Three indicator lamps sit on a circuit board under the lid of a household robot, and their light has to show at the lid's surface. Heights are above the board.
- Lamps: in a row, 7.2 mm apart; keep the first 1.5 mm of height free over them.
- Lid: 2.5 mm thick, inner face at 7.9 mm and outer face at 10.4 mm over all three lamps, with a 2 mm hole above each.
- The light points should end level with the lid.
- The button's surround stands 2.8 mm to one side of the lamps' line. A screw boss begins 13.6 mm from the middle lamp at one end.
- It goes in before the board is screwed to the lid, with no fixing of its own.
- 100,000 a year.

Three loose pins would be fiddly to fit, so I join them with a bar into one clear moulding. Polycarbonate carries the light and is tough enough for thin pins.

The bar is 24.6 by 3.6 mm and 1.5 mm thick, which fits beside the button's surround and short of the screw boss. Two legs at its ends, 21.2 mm apart, stand on the board outside the lamps.

Under the bar, a 2.4 mm stub comes down over each lamp and stops 1.8 mm above the board. Above the bar each pin is 3 mm thick up to a shoulder at 7.6 mm, then 1.8 mm through the lid's hole, ending flush at 10.4 mm.

The shoulders lie 0.3 mm under the lid. With the legs on the board, the guide is trapped between the two and needs neither glue nor clip. All pins and legs are drafted away from the bar, where the mould parts.

The model, in OpenSCAD:

```openscad
// Light guide, drawn where it sits in the robot: the board's top is at z = 49.6, from which the brief counts its heights, and the middle lamp is at x = -26, y = -39.5.

$fn = 96;
eps = 0.01;

DRAFT = 0.7;
COVER_Y = 94;
COVER_END = 54;
COVER_Z = 57;
COVER_WALL = 2.5;
RIDGE_X = 42;
RIDGE_Y = 43;
RIDGE_HIGH = 8;
FACET_HOLLOW = 4;
BUTTON_AT = [-26, -54];
BORDER_SEAT_Z = 56;
BORDER_FLANGE = 1.5;
LAMP_D = 1.8;
LAMP_PITCH = 7.2;
LAMP_Y = -39.5;
LAMPS = [for (k = [-1, 0, 1]) [BUTTON_AT[0] + k * LAMP_PITCH, LAMP_Y]];
BOARD_Z = 48;
BOARD_T = 1.6;
BOARD_TOP = BOARD_Z + BOARD_T;
GUIDE_LEGS = [for (side = [-1, 1]) [BUTTON_AT[0] + side * 10.6, LAMP_Y]];

function lean(height, angle = DRAFT) = abs(height) * tan(angle);

module rounded(width, length, radius) {
    offset(r = radius)
        square([width - 2 * radius, length - 2 * radius], center = true);
}

// Round posts, d across at the tip and drafted toward the root, which is sunk by eps into the body it stands on.
module bosses(points, root, tip, d) {
    height = abs(tip - root) + eps;
    for (p = points)
        translate([p[0], p[1], tip])
            mirror([0, 0, tip > root ? 1 : 0])
                cylinder(h = height, d1 = d, d2 = d + 2 * lean(height));
}

function facet_across(x, up) =
    (x / (COVER_END + up * (RIDGE_X - COVER_END)) + 1) / 2;

function facet_up(x, y, steps = 8) =
    steps == 0 ? 0 :
    let (across = facet_across(x, facet_up(x, y, steps - 1)))
    (y + COVER_Y) / (COVER_Y + RIDGE_Y * (1 - 2 * across));

// z of the lid's outer face at x, y, to the nearest 0.1 mm.
function facet_z(x, y) =
    let (
        up = facet_up(x, y),
        across = facet_across(x, up),
        z = COVER_Z + up * RIDGE_HIGH
            - 9 * FACET_HOLLOW * across * (1 - across) * pow(up, 2) * (1 - up)
    )
    round(z * 10) / 10;

bar = BORDER_SEAT_Z - BORDER_FLANGE;

union() {
    translate([LAMPS[1][0], LAMPS[1][1], bar])
        linear_extrude(height = BORDER_FLANGE)
            rounded(norm(GUIDE_LEGS[1] - GUIDE_LEGS[0]) + 3.4, 3.6, 1);
    bosses(GUIDE_LEGS, bar, BOARD_TOP, 1.8);
    bosses(LAMPS, bar, BOARD_TOP + 1.8, 2.4);
    for (at = LAMPS) {
        top = facet_z(at[0], at[1]);
        shoulder = top - COVER_WALL - 0.3;
        bosses([at], BORDER_SEAT_Z, shoulder, 3);
        bosses([at], shoulder, top, LAMP_D);
    }
}
```
